- First gear of the drive in a toy robot's foot. It sits on the motor's shaft.
- Datum: the motor's front face.
- Shaft: 2 mm, knurled to 2.02 mm from 2.4 to 7.2 mm out.
- Free length: from the motor's boss at 1.6 mm to a bearing wall at 7.5 mm.
- It drives a plastic gear of 40 teeth, module 0.5, 20° pressure angle, profile shift -0.35. That gear is 2 mm wide, from 5.3 to 7.3 mm out, at 12.5 mm centre distance.
- Speed: 8,900 rpm, both ways.
- Torque: about 0.8 mN m running, 3.4 mN m in a stall.
- Greased, in a closed case; it should run quietly.
- 200,000 a year.

The centre distance fixes the tooth count: 2 x 12.5 / 0.5 - 40 = 10. Ten plain teeth would be badly undercut, so the profile is shifted outward by 0.35, which matches the gear's -0.35 and keeps the distance. The root grows to 4.1 mm, leaving 1.07 mm of wall round the bore.

A stall puts 3.4 / 2.5 = 1.4 N on a tooth. Over the 2 mm that mesh this is about 7 MPa, so acetal is strong enough, and it runs more quietly than brass. It is injection moulded, with teeth and bore finished in one shot.

The bore is 1.95 mm, pressed on the 2.02 mm knurl, with a lead-in at its mouth. The pinion is 5 mm long though only 2 mm of it meshes: the rest is grip on the shaft. Pressed on from 2.3 to 7.3 mm, it covers the whole knurl and clears both the boss and the wall.

CAD program (CadQuery, mm):

```python
"""Motor pinion. Origin on the shaft's axis, in the end toward the motor, 2.3 mm out from the motor's front face; +z points away from the motor."""

import math
import cadquery as cq


def polar(r, degrees):
    return r * math.cos(math.radians(degrees)), r * math.sin(math.radians(degrees))


PIN_TIGHT = 1.95
MODULE, SHIFT, BACKLASH, PINION = 0.5, 0.35, 0.08, 10


def spur(teeth, shift=0.0, module=MODULE):
    """The outline of an involute gear of 20 degrees, with a tooth on +x."""
    pitch, slant = module * teeth / 2, math.radians(20)
    base, root, tip = pitch * math.cos(slant), pitch - module * (1.25 - shift), pitch + module * (0.92 + shift)
    roll = lambda r: math.tan(a := math.acos(min(base / r, 1))) - a
    half = lambda r: math.degrees((module * (math.pi / 2 + 2 * shift * math.tan(slant)) - BACKLASH) / (2 * pitch) + roll(pitch) - roll(r))
    gear = cq.Workplane("XY").moveTo(*polar(root, -half(root)))
    for k in range(teeth):
        rise, fall = ([polar(r, 360 * k / teeth + way * half(r)) for r in (root, base, (base + tip) / 2, tip)] for way in (-1, 1))
        if k > 0:
            gear = gear.lineTo(*rise[0])
        gear = (
            gear.lineTo(*rise[1])
            .threePointArc(rise[2], rise[3])
            .lineTo(*fall[3])
            .threePointArc(fall[2], fall[1])
            .lineTo(*fall[0])
        )
    return gear.close()


# A straight hole with a lead-in at its mouth.
pinion = (
    spur(PINION, SHIFT)
    .extrude(5)
    .faces("<Z")
    .workplane(origin=(0, 0, 0))
    .cskHole(PIN_TIGHT, PIN_TIGHT + 2 * 0.3, 90)
)

result = pinion
```
